FC fibre plugs screw onto this removable part of an optical meter's port, while other plugs need it taken off by hand. In mm above the port's flange, it fits over a cone of 15 degrees a side, 8.7 wide at 0 and 8.1 at 1.1, an M8×0.5 thread from 1.9 to 4.3, a 7.2 hub up to 5.3 and a 4.3 nose up to 10.1, and a rubber cap, 10 wide inside up to 7.3 and narrowing to 8.6 at 11.7, must go over it. The FC side has an M8×0.75 thread, a 6.2×3.8 bore with its floor at 7.7 and a 2.15 key slot; a plug's nut tightened to 150 N mm must come undone before this part does, its end takes 20 N sideways, and the yearly need is 50,000.

The plug's nut and this barrel turn the same way, so the barrel has to hold harder than the nut. It seats on the cone, 0.3 mm clear of the flange. The wedge multiplies friction, and the fine 0.5 mm pitch helps it little to unwind. At a friction of 0.2, I estimate that it lets go at 144 N mm and the nut at 130. A flat shoulder would give about 137. The margin is small and needs testing, so the user can also hold the barrel.

For that, it has a knurled grip 6.2 mm long and 9.8 mm wide, which leaves 0.1 mm all round in the cap's 10 mm bore. The barrel comes off after about five turns.

It is turned from free-cutting brass and nickel-plated, and the key slot is milled 3.5 mm deep. A 4.5 mm hole passes the nose. The tapped bore runs 1.5 mm past the hub's thread, which leaves room for the tap's lead and 0.5 mm above the hub.

CAD program (CadQuery, mm):

```python
"""Port barrel.

Z runs up from the barrel's lower end, 0.3 above the port's flange.
Constants with _Z in their names count from the flange's underside, 2 below its top.
"""

from math import radians, tan
import cadquery as cq

THREAD_D = 8
FC_BORE = 6.2
FC_DEEP = 3.8
FC_KEY = 2.15
FC_KEY_L = 3.5
FC_PLANE = 3.6
FLANGE_T = 2
STOP_Z = 6.1
CHAMFER = 0.5
LEAD_IN = 0.3
STUB_D = 8
STUB_P = 0.5
STUB_L = 2.4
RELIEF_W = 0.8
CONE_D = 8.1
CONE_L = 1.1
CONE_ANGLE = 15
CONE_GAP = 0.3
CONE_Z, BARREL_Z = FLANGE_T + CONE_L, FLANGE_T + CONE_GAP
STUB_Z0, STUB_Z1 = CONE_Z + RELIEF_W, CONE_Z + RELIEF_W + STUB_L
KNURL_D, KNURL_L, PASS_D, BARREL_L = 9.8, 6.2, 4.5, STOP_Z + FC_PLANE + FC_DEEP - BARREL_Z
TAP_L, TAP_HOLE_L = STUB_Z1 - BARREL_Z + 1.5 * STUB_P, STUB_Z1 - BARREL_Z + 3 * STUB_P


def turned(*profile):
    """The solid of a profile (diameter, z) about Z."""
    return (
        cq.Workplane("XZ")
        .polyline([(d / 2, z) for d, z in profile])
        .close()
        .revolve(360, (0, 0, 0), (0, 1, 0))
    )


def cone_d(z):
    """The diameter of the barrel's seat at height z above the underside of the port's flange."""
    return CONE_D + 2 * (CONE_Z - z) * tan(radians(CONE_ANGLE))


# The knurl of the grip is drawn plain
top, floor, tap_hole, plain = BARREL_L, BARREL_L - FC_DEEP, STUB_D - STUB_P, STUB_Z0 - BARREL_Z
part = turned(
    (cone_d(BARREL_Z), 0),
    (KNURL_D, 0),
    (KNURL_D, KNURL_L - LEAD_IN),
    (KNURL_D - 2 * LEAD_IN, KNURL_L),
    (THREAD_D, KNURL_L),
    (THREAD_D, top - CHAMFER),
    (THREAD_D - 2 * CHAMFER, top),
    (FC_BORE + LEAD_IN, top),
    (FC_BORE, top - LEAD_IN),
    (FC_BORE, floor),
    (PASS_D, floor),
    (PASS_D, TAP_HOLE_L),
    (tap_hole, TAP_HOLE_L),
    (tap_hole, TAP_L),
    (STUB_D, TAP_L),
    (STUB_D, plain),
    (CONE_D, plain),
    (CONE_D, CONE_Z - BARREL_Z),
)
keyway = cq.Workplane("XY", origin=(0, -THREAD_D / 2, top)).box(FC_KEY, THREAD_D / 2, 2 * FC_KEY_L)

result = part.cut(keyway)
```
